A handwheel outside a valve gearbox drives a worm inside it through this shaft. Positions are along the shaft from the middle of the worm. The worm has a 12 mm bore and a 4 mm cross pin at 20 mm. Bushes of 12 mm bore lie from 26 to 38 mm on both sides, and the blind housing bore ends 40 mm out on the far side. A rotary seal for a 12 mm shaft sits at 41 to 46 mm on the wheel side. The wheel's hub, also of 12 mm bore, covers 89 to 113 mm, with a 4 mm cross pin at 95.5 mm. Someone may pull 300 N at the rim, 53 mm out and 118 mm along. The worm is already in the housing when the shaft is fitted from the wheel side. It stands in the rain; 3,000 a year.

Since the shaft has to slide through bushes and worm from one side, and the seal then slides over it, it has no shoulders: a straight rod, 11.95 mm in diameter and 151 mm long. Chamfers of 1 mm lead it into the bushes and spread the seal lip. The edges of both pin holes are rounded by 0.3 mm, since sharp ones would scrape the wheel-side bush as the worm's hole passes through it and nick the seal lip as it slides over the wheel's hole. The two pins locate everything on it.

Stainless 420 bar resists the rain and comes hardened to 600 MPa yield. It is turned, cross drilled, deburred and passivated.

The worm's pin hole is the weakest section. A 300 N pull bends the shaft there with about 21 N·m, and the 4 mm hole leaves a section modulus of about 72 mm³ in its weak direction, so the stress is about 290 MPa. That leaves a factor of two for the torque, the notch and the worm's tooth forces, which the worm's own body helps to carry. A 10 mm shaft with the same hole would reach about 665 MPa and bend.

CAD program (CadQuery, mm):

```python
"""Input shaft."""

import cadquery as cq

PLAY = 0.05  # running fits, taken off the shaft
WORM_PIN_X = 20
PIN_D = 4
PIN_HOLE_EDGE = 0.3  # rounded, to spare the bush and the seal lip
SHAFT_D, SHAFT_FROM, SHAFT_TO, WHEEL_PIN = 12, -38, 113, 17.5


def rod(d, length, edge=1):
    return (
        cq.Workplane("XY")
        .circle((d - PLAY) / 2)
        .extrude(length)
        .edges("%CIRCLE")
        .chamfer(edge)
    )


pin_holes = (
    cq.Workplane("YZ")
    .pushPoints([(0, WORM_PIN_X), (0, SHAFT_TO - WHEEL_PIN)])
    .circle(PIN_D / 2)
    .extrude(SHAFT_D, both=True)
)

shaft = (
    rod(SHAFT_D, SHAFT_TO - SHAFT_FROM)
    .translate((0, 0, SHAFT_FROM))
    .rotate((0, 0, 0), (0, 0, 1), 90)  # keeps the cylinder's seam clear of the holes
    .cut(pin_holes)
    .edges("not(%LINE or %CIRCLE)")  # the mouths of the pin holes
    .fillet(PIN_HOLE_EDGE)
)

result = shaft
```
